Five of these hold the case of a small household circuit breaker shut for life; it is never opened for repair. Each passes through 2.1 mm holes in a plastic stack that measures 16.6 mm between its two seats. The seats lie in recesses 4.4 mm across and, at the shallowest, 0.5 mm deep, and nothing may stand out of them because breakers sit side by side. One of the five is also the axle of a switching toggle with a 2.16 mm bore, which sits between case bosses 11.5 mm apart and must stay free to turn under a side load of about 50 N. The yearly need is 10,000,000, set by machine in dry indoor use.

Ten million a year and a permanent joint point to a cold-headed rivet. C10C steel is soft enough to head and to roll over, and zinc plating protects it. The shank is 2 mm; as an axle in double shear it sees 50/(2 × 3.14) = 8 MPa. Bending counts for more: with the load spread over the 11.5 mm between the bosses, the moment is 50 × 11.5/8 = 72 N·mm and the stress 72/0.785 = 92 MPa. That is still less than half of the 200 MPa or more at which this steel yields.

The head is 3.1 mm across and 0.5 mm high, which just fills the shallowest recess. The tail is hollow, with a 1.3 mm bore, so only a wall of 0.35 mm has to be rolled outward and the plastic isn't crushed by upsetting a solid end. It closes to a rim 3 mm across and 0.35 mm high.

I roll it to a length of 16.6 mm under the head and not to a force. The stack is then held without being squeezed onto the toggle.

The part in FreeCAD (millimetres):

```python
"""Rivet."""

import math

import FreeCAD as App
import Part
from FreeCAD import Vector

RIVET_D = 2
RIVET_HEAD = (3.1, 0.5)
RIVET_SEAT = 8.3


def figure(*points):
    """A polygon in the XZ plane; a third number rounds a right-angled corner."""
    corners = [Vector(point[0], 0, point[1]) for point in points]
    starts, ends, arcs = [], [], []
    for i, corner in enumerate(corners):
        rounding = points[i][2] if len(points[i]) > 2 else 0
        before = (corners[i - 1] - corner).normalize() * rounding
        after = (corners[(i + 1) % len(corners)] - corner).normalize() * rounding
        starts.append(corner + before)
        ends.append(corner + after)
        middle = corner + (before + after) * (1 - math.sqrt(0.5))
        arcs.append(Part.Arc(starts[i], middle, ends[i]).toShape() if rounding else None)

    edges = []
    for i, arc in enumerate(arcs):
        if arc:
            edges.append(arc)
        edges.append(Part.LineSegment(ends[i], starts[(i + 1) % len(starts)]).toShape())
    return Part.Face(Part.Wire(edges))


def turning(*profile):
    """A round piece from its half section (r, z)."""
    return figure(*profile).revolve(Vector(0, 0, 0), Vector(0, 0, 1), 360)


RIVET_HEAD_PROFILE = [(0, RIVET_HEAD[1]), (RIVET_HEAD[0] / 2, RIVET_HEAD[1], 0.25), (RIVET_HEAD[0] / 2, 0), (RIVET_D / 2, 0)]
RIVET_BORE = (1.3, 0.8)

bore, tail = RIVET_BORE[0] / 2, -2 * RIVET_SEAT

result = turning(*RIVET_HEAD_PROFILE, (RIVET_D / 2, tail), (1.5, tail), (1.5, tail - 0.35, 0.2), (bore, tail - 0.35, 0.3),
                 (bore, tail + RIVET_BORE[1]), (0, tail + RIVET_BORE[1]))  # rolled to length, so that the toggle stays free
Part.show(result)
```
